Rod of a double-acting cylinder in a scrap grab. Datum: the axis of the pin in the rod's eye; distances run toward the piston.

- **Eye:** flat end at 50 mm, 40 mm thick and 58 mm wide, with a 16 mm hole, 11 mm deep, in its middle. Weldable steel.
- **Gland:** guide and seals for a 40 mm rod. Retracted, its outer end and wiper come to 93 mm.
- **Piston:** 60 mm long, 28 mm bore; its rod-side face belongs at 311 mm.
- **Piston's fastener:** up to 27 mm long.
- **End cap:** the rod may reach 414 mm at most.
- **Forces at 25 MPa:** 126 kN push, 94 kN pull.
- **Length between the cylinder's pins:** 673 mm extended.
- **Surroundings:** wet and gritty; the seals need a smooth, rustproof surface.
- **Supply:** 150 a year.

The joint to the eye and the piston's seat are the two places to watch. I turn the rod from weldable S355 bar, grind it, weld on the eye and then hard chrome it.

At the eye the rod swells to a 52 mm collar. Inside the eye's 40 mm thickness, and outside its 16 mm hole, the joint then covers about 1,650 mm², or 76 MPa at full push; a plain 40 mm end would see 119. The collar starts at 88 mm, clear of the wiper. A 15.7 mm spigot centres the eye, and a conical groove, 14 mm wide at its mouth and 17 mm deep, is welded full.

The piston sits on a 27.94 mm seat against a shoulder at 311 mm, held by an M27 × 2 nut. The thread's relief, 24 mm across, is the weakest section: 94 kN on 452 mm² is 208 MPa. The rod ends at 403 mm.

Treated as a 40 mm bar over the full 673 mm, it has a slenderness of 67. That is too stocky for Euler's formula, whose 575 kN would mean 458 MPa, above the 335 MPa at which S355 bar of this thickness yields. Johnson's formula gives 274 MPa: it buckles at 344 kN, 2.7 times the push.

The model, in build123d:

```python
"""Rod. z = 0 is the axis of the eye's pin, and the piston lies toward -z: the brief's distances are negative here."""

from collections import namedtuple
from build123d import *

Groove = namedtuple("Groove", "mouth bottom start width")  # two diameters, and the place along the axis


def stepped(start, steps, edge=1.0, bore=False):
    """A turned contour as (diameter, z), from steps (diameter, z of its end); outer corners are chamfered.
    A step may add the length and depth of a taper that takes the place of its last chamfer."""
    way, points = (1 if bore else -1), []
    for i, (d, end, *taper) in enumerate(steps):
        before, after = (way * (steps[j][0] - d) if 0 <= j < len(steps) else 9 for j in (i - 1, i + 1))
        first, last = (min(edge, max(step, 0) / 2) for step in (before, after))
        run, last = taper or (last, last)
        points += [(d + way * 2 * first, start)] * (first > 0) + [(d, start + first), (d, end - run)]
        points += [(d + way * 2 * last, end)] * (last > 0)
        start = end
    return [p for i, p in enumerate(points) if i == 0 or p != points[i - 1]]


def half_section(outside, inside=(), grooves=()):
    """The sketch that is revolved to a turned piece."""
    inside = inside or [(0, outside[0][1]), (0, outside[-1][1])]
    with BuildSketch(Plane.XZ) as section:
        Polygon(*[(d / 2, z) for d, z in [*outside, *reversed(inside)]], align=None)
        for g in grooves:
            with Locations((min(g.mouth, g.bottom) / 2, g.start)):
                Rectangle(abs(g.mouth - g.bottom) / 2, g.width, align=Align.MIN, mode=Mode.SUBTRACT)
    return section.sketch


ROD_D = 40
ROOT_LAND = 1
PISTON_LENGTH = 60
PISTON_BORE = 28
ROD_NECK = 50
COLLAR_D, COLLAR_LENGTH, COLLAR_TAPER = 52, 38, 12  # turned on the rod, so that the weld lies in a thicker section
COLLAR_START = -ROD_NECK - COLLAR_LENGTH
ROD_SHOULDER = -311
ROD_THREAD = 27
ROD_END = -403
PISTON_Z = ROD_SHOULDER - PISTON_LENGTH
ROD_SPIGOT_D, ROD_SPIGOT, ROD_WELD = 16, 10, 14  # the groove is welded full, down to the spigot; it is drawn unfilled
ROD_OUTSIDE = [
    *stepped(ROD_END, [(ROD_THREAD, PISTON_Z + 4), (PISTON_BORE - 0.06, ROD_SHOULDER), (ROD_D, COLLAR_START, 0, 0)]),
    (COLLAR_D, COLLAR_START + COLLAR_TAPER), (COLLAR_D, -ROD_NECK - ROD_WELD), (ROD_SPIGOT_D + 2 * ROOT_LAND, -ROD_NECK),
    *stepped(-ROD_NECK, [(ROD_SPIGOT_D - 0.3, ROD_SPIGOT - ROD_NECK, 1, 1)], 0),
]
ROD_RELIEF = Groove(ROD_THREAD, 24, PISTON_Z, 4)

with BuildPart() as rod:
    revolve(half_section(ROD_OUTSIDE, grooves=[ROD_RELIEF]), Axis.Z)

result = rod.part
```
